The piston drives a gripper's linkage from a flat-oval cylinder, 54 x 26 mm, whose drawn bore may vary by ±0.15 mm. Air is 6 bar on either side in turn.

Datum is the rear cap's inner face; the front cap's is 70 mm away. The stroke is 44.5 mm. Retracted, the piston must rest metal to metal on the rear cap with up to 860 N. Two soft rings lie there, 17.5 mm either side of the axis, in seats 13.6 mm wide at the mouth. Extended, it stops 0.5 mm from the front cap on two such rings.

It carries two lip seals (3.2 mm deep, 3.8 mm long) and a guide tape 5.6 x 1.5 mm. The 12 mm rod ends 19 mm from the datum when retracted, with an M5 thread in its end and a 5.5 x 1 O-ring. The front cap has a 17 mm recess, 15.5 mm deep, with a cushion seal for a 16 mm spear.

The space gives 70 − 44.5 − 0.5 = 25 mm of length. Two 4.15 mm seal grooves, a 5.7 mm tape groove and four 2.5 mm lands add up to 24 mm. The last millimetre is two round pads, 15 mm across, which bear on metal round the soft rings: 860 N / 63 mm² = 14 MPa. 6061-T6 is ample for that, and light; I mill it from flat bar.

The body is 0.4 mm smaller than the bore all round, so only the tape guides it. The tape's groove lies 1.62 mm under the bore, which leaves the tape free even in the tightest tube.

In front stands a 16 mm spear, 15 mm long, which ends 1 mm short of the recess's floor. A V groove in it fades out toward the piston, so the trapped air escapes ever more slowly.

The rod enters through the spear and seats 6 mm inside the body, with the O-ring in a recess under its end. One M5 screw from behind holds it, its head sunk in a counterbore.

The model, in OpenSCAD:

```openscad
// Piston. The spear points to -z, the pads to +z. z = 0 is the body's front face; retracted, the rear cap's inner face lies at z = 25.

$fn = 96;
eps = 0.01;

CLEARANCE = 5.5;  // M5
LEAD_IN = 0.5;
SPIGOT_EDGE = 0.3;
SEAL_LEAD_ANGLE = 30;  // of the lead-ins that a seal passes
BORE_WIDTH = 54;
BORE_HEIGHT = 26;
PISTON_THICK = 24;
PISTON_PLAY = 0.4;
PAD_D = 15;
PAD_HEIGHT = 1;
SEAL_WIDTH = 3.2;
SEAL_GROOVE = 4.15;
SEAL_LAND = 2.5;
BAND_THICK = 1.5;
BAND_GROOVE = 5.7;
BAND_PLAY = 0.12;
PISTON_GROOVES = [
    [SEAL_LAND + SEAL_GROOVE / 2, SEAL_GROOVE, SEAL_WIDTH],
    [PISTON_THICK / 2, BAND_GROOVE, BAND_THICK + BAND_PLAY],
    [PISTON_THICK - SEAL_LAND - SEAL_GROOVE / 2, SEAL_GROOVE, SEAL_WIDTH]
];
DAMPER_Y = 17.5;
DAMPERS = [for (i = [-1, 1]) [i * DAMPER_Y, 0]];
SPEAR_D = 16;
SPEAR_LENGTH = 15;
SPEAR_LEAD = 1.5;
BLEED_END = 2.5;
BLEED_CLEAR = 0.05;
BLEED_SLOPE = 0.085;
ROD_SEAT = 6;
PISTON_COUNTERBORE = 9.5;
PISTON_HEAD_DEPTH = 5.5;
ROD_SEAT_D = 12.03;
ROD_RING_RECESS = 7.8;
ROD_RING_SQUEEZED = 0.75;

r = SPEAR_D / 2;

// A hole down from the origin, with a lead-in.
module bore(d, depth, lead = 0) {
    translate([0, 0, -depth])
        cylinder(h = depth + eps, d = d);
    if (lead > 0)
        translate([0, 0, -lead])
            cylinder(h = lead + eps, r1 = d / 2, r2 = d / 2 + lead + eps);
}

// The cylinder's bore, grown all round.
module oval(grow = 0) {
    hull()
        for (side = [-1, 1])
            translate([side * (BORE_WIDTH - BORE_HEIGHT) / 2, 0])
                circle(r = BORE_HEIGHT / 2 + grow);
}

// Round the piston; depth counts from the cylinder's bore.
module oval_groove(z, width, depth) {
    translate([0, 0, z - width / 2])
        linear_extrude(width)
            difference() {
                oval(1);
                oval(-depth);
            }
}

module body() {
    difference() {
        hull() {
            linear_extrude(PISTON_THICK)
                oval(-PISTON_PLAY - LEAD_IN);
            translate([0, 0, LEAD_IN])
                linear_extrude(PISTON_THICK - 2 * LEAD_IN)
                    oval(-PISTON_PLAY);
        }
        for (groove = PISTON_GROOVES)
            oval_groove(groove[0], groove[1], groove[2]);
    }
}

module spear() {
    rotate_extrude()
        polygon([
            [0, eps],
            [0, -SPEAR_LENGTH],
            [r - SPEAR_LEAD * tan(SEAL_LEAD_ANGLE), -SPEAR_LENGTH],
            [r, SPEAR_LEAD - SPEAR_LENGTH],
            [r, eps]
        ]);
}

// A V-groove along the spear, deeper towards its tip.
module bleed() {
    translate([0, 0, -BLEED_END])
        multmatrix([
            [1, 0, 0, 0],
            [0, 1, BLEED_SLOPE, 0],
            [0, 0, 1, 0],
            [0, 0, 0, 1]
        ])
            translate([0, 0, -SPEAR_LENGTH])
                linear_extrude(SPEAR_LENGTH)
                    polygon([
                        [0, r + BLEED_CLEAR],
                        [2, r + BLEED_CLEAR + 2],
                        [-2, r + BLEED_CLEAR + 2]
                    ]);
}

difference() {
    union() {
        body();
        for (p = DAMPERS)
            translate([p[0], p[1], PISTON_THICK - eps])
                cylinder(h = PAD_HEIGHT + eps, d = PAD_D);
        spear();
    }
    bleed();
    translate([0, 0, -SPEAR_LENGTH])
        rotate([180, 0, 0]) {
            bore(ROD_SEAT_D, SPEAR_LENGTH + ROD_SEAT, SPIGOT_EDGE);
            bore(ROD_RING_RECESS, SPEAR_LENGTH + ROD_SEAT + ROD_RING_SQUEEZED);
        }
    translate([0, 0, PISTON_THICK]) {
        bore(PISTON_COUNTERBORE, PISTON_HEAD_DEPTH);
        bore(CLEARANCE, PISTON_THICK);
    }
}
```
